Two slim pillars stand at the front of a toy vehicle's cab, between deck and roof. Each is pushed onto two split pins of 4 mm, and a bead on each pin leaves 3.1 mm between itself and the pin's shoulder. With the middle of the pillar at the lower pin as datum, and that pin pointing straight forward, the middle at the upper pin lies 43.4 mm higher and 9.2 mm further back. The upper pin is tilted up by 15 degrees. Another pin with a 6 mm shoulder stands 7.5 mm to one side of each. A child may lift the whole model, 280 g, by the cab. The system's struts have keyed holes, with slots 6.5 x 2.9 mm. The yearly need is 60,000.

A straight strut would have to be bent onto these pins and would push them off again. So the bow is moulded in: upright for 5 mm above the lower pin, then an arc of about 30 mm radius, then straight at 15 degrees. Each end lies flat on its shoulder.

Thickness is 3 mm, which fits under the beads with 0.1 mm to spare. Width is 7.5 mm, which clears the neighbouring pin by about 1.6 mm. The holes grip at 3.92 mm and have the system's slots along the pillar.

Between the holes only a 1.4 mm web and 1 mm rims remain, enough for the model's 2.7 N. I choose injection moulded ABS for its stiffness and good surface. The two holes point 15 degrees apart, so the piece lies in the mould tilted by half of that. Each hole then stands 7.5 degrees off the draw, and would lock a plain core pin by 3 x tan 7.5° = 0.4 mm. So each is cored by two half pins, one from either side of the mould, which meet on a slant inside the hole; that way both can draw.

The hollow in the pillar's back has two end walls, 0.8 mm deep. Square to the bow, they would overhang the steel by 0.8 x tan 7.5° = 0.1 mm each. So both slope by 8 degrees, which leaves 0.5 degrees of draft and ends the hollow's floor 0.11 mm sooner at each end.

The model, in OpenSCAD:

```openscad
// Pillar. A strut of 45 with the bow that it takes between deck and roof moulded in.
//
// It is drawn lying: the origin is its middle at the lower pin, x points up and z forward.

$fn = 96;

GRID = 15;
HALF = GRID / 2;
TIGHT = 3.92;  // holes that grip a pin of 4; needs tools tuned to 0.03
KEY_LONG = 6.5;  // the keyed hole of girders and struts
KEY_WIDE = 2.9;
THIN_BLOCK = 5;
WEDGE_RADIUS = 23;  // the kit's wedge of 15 degrees carries the upper pin. From its apex to the middle of its faces
STRUT_WIDE = 7.5;
STRUT_THICK = 3;
STRUT_WEB = 1.4;
STRUT_RIM = 1;
STRUT_END = 4.8;
AXLE_Z = 13;
DECK_LONG = 120;
DECK_THICK = 7.5;
DECK_X = -7.5;
DECK_UNDER = AXLE_Z + HALF + THIN_BLOCK;
DECK_Z = DECK_UNDER + DECK_THICK / 2;
DECK_TOP = DECK_UNDER + DECK_THICK;
DECK_FRONT = DECK_X - DECK_LONG / 2;
POST_X = -30;
ROOF_UNDER = DECK_TOP + 2 * GRID;
ROOF_Z = ROOF_UNDER + HALF;
ADAPTER_THICK = 3;
ADAPTER_BOSS = 0.8;
PILLAR_LEAN = 15;
PILLAR_FOOT = 5;
BACK_SLOPE = 8;  // of the end walls in the back's hollow: half the lean, and 0.5 of draft

ROOF_FRONT = POST_X - GRID - HALF;
PILLAR_OFF = ADAPTER_THICK + ADAPTER_BOSS + STRUT_THICK / 2;
PILLAR_TOP = [
    ROOF_Z - DECK_Z + WEDGE_RADIUS * (1 - cos(PILLAR_LEAN)) + PILLAR_OFF * sin(PILLAR_LEAN),
    0,
    DECK_FRONT - ROOF_FRONT + WEDGE_RADIUS * sin(PILLAR_LEAN) - PILLAR_OFF * (1 - cos(PILLAR_LEAN))
];

radius = ((PILLAR_TOP.x - PILLAR_FOOT) * sin(PILLAR_LEAN) + PILLAR_TOP.z * cos(PILLAR_LEAN))
    / (1 - cos(PILLAR_LEAN));  // of the bow
wall = KEY_LONG / 2 + STRUT_RIM;
deep = STRUT_THICK / 2;
corner = STRUT_WIDE / 2 - 0.1;
steps = 16;  // facets of the bow
eps = 0.01;

// The pillar's line from hole to hole, and that far past each, raised by z:
// upright at the foot, leaning at the head.
function pillar_line(past, z) = concat(
    [[-past, z]],
    [for (i = [0 : steps])
        let (a = PILLAR_LEAN * i / steps)
        [PILLAR_FOOT + (radius + z) * sin(a), (radius + z) * cos(a) - radius]],
    [[PILLAR_TOP.x + past * cos(PILLAR_LEAN) + z * sin(PILLAR_LEAN),
      PILLAR_TOP.z - past * sin(PILLAR_LEAN) + z * cos(PILLAR_LEAN)]]
);

function reversed(points) = [for (i = [len(points) - 1 : -1 : 0]) points[i]];

// A bowed bar between two heights over the pillar's middle.
// Its ends may slope; they are that far past the holes at the pillar's back.
module bar(past, low, high, wide, slope = 0) {
    rotate([90, 0, 0])
        linear_extrude(wide, center = true)
            polygon(concat(
                pillar_line(past - (deep + low) * tan(slope), low),
                reversed(pillar_line(past - (deep + high) * tan(slope), high))
            ));
}

// The room of a keyed hole through z = 0, its slot along x.
module keyed_hole(d, long = KEY_LONG, wide = KEY_WIDE) {
    cylinder(d = d, h = 2 * STRUT_THICK, center = true);
    cube([long, wide, 2 * STRUT_THICK], center = true);
}

// What rounding takes off the corners of an end that points along x.
module end_corners() {
    linear_extrude(2 * STRUT_THICK, center = true)
        difference() {
            translate([STRUT_END - corner, -STRUT_WIDE / 2 - eps])
                square([corner + eps, STRUT_WIDE + 2 * eps]);
            hull()
                for (s = [-1, 1])
                    translate([STRUT_END - corner, s * (STRUT_WIDE / 2 - corner)])
                        circle(corner);
        }
}

// Places at both holes, with x pointing out of the pillar.
module at_ends() {
    rotate([0, 0, 180]) children();
    translate(PILLAR_TOP) rotate([0, PILLAR_LEAN, 0]) children();
}

module pillar() {
    hollow_wide = STRUT_WIDE - 2 * STRUT_RIM;
    difference() {
        bar(STRUT_END, -deep, deep, STRUT_WIDE);
        at_ends() end_corners();
        // the hollows in front and back leave the web
        bar(-wall, STRUT_WEB / 2, deep + eps, hollow_wide);
        // slopes the end walls of the hollow in its back, so that they draw
        bar(-wall, -deep - eps, -STRUT_WEB / 2, hollow_wide, BACK_SLOPE);
        at_ends() keyed_hole(TIGHT);
    }
}

pillar();
```
